Two lens barrels sit side by side in a cast housing, and fibre plugs push them backward. Something must hold them forward without play, so that no force reaches the soldered leads behind.
- Datum: y back from the front of the housing, z up from its underside.
- Barrels: 5.3 in diameter, their shoulders seated forward on a bulkhead in the housing at y 15.5, ending at y 19.9, axes 6.25 apart at z 4.4. Behind each is a metal header, 3.8 in diameter, that may sit 0.1 off centre and must not be touched.
- Stops in the housing face forward at y 21.22: one in a notch on each side, below z 1.3 and out to x 6.6, and a rib 2.0 wide at mid-width, z 6.35 to 7.55.
- Inside width 11.9, narrowing upward by 1 degree a side.
- It goes in from below; a cover then closes at z 0.15 and, on each side, at x 6.6, with an inside bend radius of 0.6 between.
- 200,000 a year; flame-retardant, 0 to 70 °C.

The headers and their leads are already in place when this part goes in, so it has to be a fork, open at the top. It is a flat moulding 1.2 thick in PBT with 30% glass, V0 grade, which is stiff and creeps little when warm.

Each cut-out has a radius of 2.075. That clears a header that is 0.1 off centre and still leaves a band 0.575 wide, round the lower half, to press on the barrel.

The gap between barrels and stops is 1.32. A plain plate could only be loose or too tight, so I make it thinner and add three small ribs, 0.2 high, one for each stop. Together they measure 1.40, and 0.08 is crushed as the fork is pressed in. The ribs have a sloped lead at the top, because the part slides up. Two ears fill the side notches, and a tongue between the barrels reaches the rib under the roof.

The model, in FreeCAD:

```python
"""Retainer. Fork behind both barrels: its three ribs wedge against the side notches and the roof's rib, and clamp the barrels on the bulkhead."""

import FreeCAD as App
import Part
from FreeCAD import Vector

WIDTH = 13.5
HEIGHT = 8.55
INSIDE_W = 11.9
ROOF_T = 1
ROOF_Z = HEIGHT - ROOF_T
EDGE_R = 0.3
PLAY = 0.15  # the whole clearance of a fit
PORT_PITCH = 6.25
AXIS_Z = 4.4
COVER_T = 0.15
COVER_R = 0.6
RIM_Z = 1.2
SEAM = 0.1
BARREL_END = 19.9
ALIGN = 0.1  # how far a header may sit off centre, each way
HEADER_D = 3.8
RETAINER_T = 1.2
CRUSH_W = 0.3
CRUSH_L = 0.7
CRUSH_H = 0.2
SEAT_X = WIDTH / 2 - COVER_T

fork_r, back = HEADER_D / 2 + ALIGN + PLAY / 2, BARREL_END + RETAINER_T
ear_x, top = SEAT_X - SEAM, ROOF_Z - EDGE_R
ear_z = RIM_Z + SEAM
prong_x = INSIDE_W / 2 - PLAY
port_x = PORT_PITCH / 2


def point(x, z):
    return Vector(x, BARREL_END, z)


right = Part.makePolygon([
    point(-ear_x, COVER_T),
    point(ear_x, COVER_T),
    point(ear_x, ear_z),
    point(prong_x, ear_z),
    point(prong_x, AXIS_Z),
    point(port_x + fork_r, AXIS_Z),
])
right_arc = Part.Arc(
    point(port_x + fork_r, AXIS_Z), point(port_x, AXIS_Z - fork_r), point(port_x - fork_r, AXIS_Z)
).toShape()
middle = Part.makePolygon([
    point(port_x - fork_r, AXIS_Z),
    point(port_x - fork_r, top),
    point(fork_r - port_x, top),
    point(fork_r - port_x, AXIS_Z),
])
left_arc = Part.Arc(
    point(fork_r - port_x, AXIS_Z), point(-port_x, AXIS_Z - fork_r), point(-port_x - fork_r, AXIS_Z)
).toShape()
left = Part.makePolygon([
    point(-port_x - fork_r, AXIS_Z),
    point(-prong_x, AXIS_Z),
    point(-prong_x, ear_z),
    point(-ear_x, ear_z),
    point(-ear_x, COVER_T),
])

profile = Part.Wire(right.Edges + [right_arc] + middle.Edges + [left_arc] + left.Edges)
retainer = Part.Face(profile).extrude(Vector(0, RETAINER_T, 0))
corners = [
    e for e in retainer.Edges
    if e.BoundBox.YLength > RETAINER_T / 2 and e.BoundBox.ZMax < COVER_T + 0.01
]
retainer = retainer.makeFillet(COVER_R, corners)

ribs = []
for x, z in ((CRUSH_W - ear_x, ear_z), (0, top), (ear_x - CRUSH_W, ear_z)):
    x0 = x - CRUSH_W / 2
    outline = Part.makePolygon([
        Vector(x0, back, z),
        Vector(x0, back, z - CRUSH_L),
        Vector(x0, back + CRUSH_H, z - CRUSH_L),
        Vector(x0, back + CRUSH_H, z - CRUSH_L / 2),
        Vector(x0, back, z),
    ])
    ribs.append(Part.Face(outline).extrude(Vector(CRUSH_W, 0, 0)))

result = retainer.multiFuse(ribs).removeSplitter()
Part.show(result)
```
